- Straps a 15 mm wooden drumstick down on a saddle 12 mm wide. Two are used, 48 mm apart along the stick.
- Datum: the stick's axis.
- Under the saddle is a clamp plate 2 mm thick, its top face 12.5 mm below the datum. It has two 3.4 mm holes, 18 mm apart.
- Below the plate, each side takes a 0.5 mm spring washer and an M3 lock nut 4 mm high.
- The wood shrinks and settles, so there must be thread left to tighten.
- A 10 N knock at the stick's end, 213 mm from the middle, puts about 45 N on each strap.
- Sticks are changed on site with hand tools.
- Indoors, handled often. Ten a year.

The plate's holes call for 3 mm wire with an M3 thread. Bent to a centre-line radius of 9 mm, it lies on the stick all round the top and its legs drop into the holes 18 mm apart. Between the legs are 15 mm, so the saddle passes with 1.5 mm to spare on each side.

Load isn't an issue: 45 N shared by two M3 cores of 5 mm² is under 5 MPa. Handling is, so I use stainless 304, which needs no plating that would wear off the threads at each stick change.

The legs end 20.5 mm below the datum. Plate, washer and nut reach down to 19 mm, so the lock nut is fully engaged with 1.5 mm showing. The thread is 9 mm long and starts 1 mm above the plate, which leaves room to tighten as the wood settles.

The wire is threaded while straight, then bent.

CAD program (build123d, mm):

```python
"""U-bolt."""

from build123d import *

STICK_D = 15
U_BOLT_D = 3
U_BOLT_LEG = 20.5
U_BOLT_R = (STICK_D + U_BOLT_D) / 2

with BuildPart() as bolt:
    with BuildLine(Plane.YZ):
        Line((-U_BOLT_R, -U_BOLT_LEG), (-U_BOLT_R, 0))
        ThreePointArc((-U_BOLT_R, 0), (0, U_BOLT_R), (U_BOLT_R, 0))
        Line((U_BOLT_R, 0), (U_BOLT_R, -U_BOLT_LEG))
    with BuildSketch(Plane((0, -U_BOLT_R, -U_BOLT_LEG))):
        Circle(U_BOLT_D / 2)
    sweep()

result = bolt.part
```
